A wooden toy robot's shell sits on a clockwork case. Two of these pieces, one ahead of the leg shaft and one behind, carry the shell and stop it rolling. The datum is the middle of the case's top.
- The case is 13 mm wide, with flat faces reaching 23 mm down.
- The shell's side walls have inner faces 40.5 mm apart and are 2.5 mm thick. Their slots, 2.42 × 5.92 mm, are centred 14.4 mm down.
- Each piece's middle plane is 8.1 mm from the leg shaft; the swinging legs reach 5.6 mm to either side of that shaft.
- A 1.5 mm shaft crosses 5.8 mm ahead of the leg shaft, 14.4 mm down.
- A push on the winding knob brings up to 26 N down on one end of the front piece.
- It is fitted from above by a child, without tools. 100,000 a year.

The piece must sit on the case, hold both its faces and reach both walls. A flat fork does all three, and laser-cut 2.5 mm plywood fits the space: its near face stays 1.2 mm from the legs and 0.3 mm from the crossing shaft.

The notch is 12.92 mm wide, 0.08 mm under the case, and grips it over 17 mm of height. That length resists rolling. Chamfers of 0.6 mm at the mouth guide it on. The bottom of the notch stands on the case and takes the weight.

The arms to the walls are 6.6 mm deep and end in 6 mm tabs. The bridge over the case, 4 mm deep, is the weakest section: 26 N × 15 mm over 2.5 × 4² / 6 gives up to 58 MPa, a lot for thin plywood, to be proved on the chosen sheet. Inner corners, where arm meets leg, have a 2 mm radius.

The model, in CadQuery:

```python
"""Motor retainer. A fork that grips both faces of the case and sets the shell's weight on it.

Drawn lying flat: x runs across the toy, y upward from the case's top, and z = 0 is the piece's middle plane, 8.1 mm from the leg shaft.
"""

from math import atan, cos, degrees, radians, sin
import cadquery as cq

PLY = 2.5
GRIP = 0.08  # slots are cut this much smaller than their tabs
LEAD = 0.3  # lead-in on tabs, pins and bores
TAB = 6
SIDE_X = 21.5  # middle plane of each side panel
RETAINER_W, RETAINER_R = 4, 2
INSIDE_W = 2 * SIDE_X - PLY
FOOT_L = 29
LEG_L = 25.2
THROW, GUIDE_UP = 1.4, 17  # 14 mm a cycle and 2.8 mm of lift; the legs swing under 5 degrees, so that the toy's rocking stays small
LEG_TILT = degrees(atan(THROW / GUIDE_UP))  # mid stride: the right toe and the left heel are down
LEG_Z = LEG_L * cos(radians(LEG_TILT)) + FOOT_L / 2 * sin(radians(LEG_TILT))  # the leg shaft above the floor
MAIN_MODULE, MODULE = 0.4, 0.3  # from the spring to the legs, and on to the escape wheel
PINION = 9
MAIN_TEETH = 36
LEG_ANGLE = 50
CASE_W = 13
CASE_UP = 7.5


def polar(radius, angle):
    return cq.Vector(radius * cos(radians(angle)), radius * sin(radians(angle)))


def centres(teeth, module=MODULE):
    """From a wheel's shaft to its pinion's."""
    return module * (teeth + PINION) / 2


LEG_AT = cq.Vector(0, 0)
WIND_AT = LEG_AT - polar(centres(MAIN_TEETH, MAIN_MODULE), LEG_ANGLE)
WIND_Z = LEG_Z + WIND_AT.y
RETAINER_Z = LEG_Z + CASE_UP


def tab(width, length=PLY):
    """A tab along +x, with a lead-in."""
    half = width / 2
    return (
        cq.Workplane("XY")
        .polyline([(0, -half), (length - LEAD, -half), (length, LEAD - half), (length, half - LEAD), (length - LEAD, half), (0, half)])
        .close()
        .extrude(PLY / 2, both=True)
    )


ON_BASE = (True, False, True)

drop = RETAINER_Z - WIND_Z
right_tab = tab(TAB).translate((INSIDE_W / 2, -drop, 0))
slot = cq.Workplane("XY").box(CASE_W - GRIP, drop + TAB, PLY, centered=ON_BASE).translate((0, -drop - TAB, 0))

retainer = (
    cq.Workplane("XY", origin=(0, -drop, 0))
    .box(CASE_W + 2 * RETAINER_W, drop + RETAINER_W, PLY, centered=ON_BASE)
    .union(cq.Workplane("XY", origin=(0, -drop, 0)).box(INSIDE_W, TAB + 2 * LEAD, PLY))
    .edges("|Z")
    .filter(lambda e: abs(e.Center().x) < CASE_W and e.Center().y > -drop)
    .fillet(RETAINER_R)
    .union(right_tab)
    .union(right_tab.mirror("YZ"))
    .cut(slot)
)

# the slot's mouth
retainer = (
    retainer.edges("|Z")
    .edges("<Y")
    .filter(lambda e: abs(e.Center().x) < CASE_W)
    .chamfer(2 * LEAD)
)

result = retainer
```
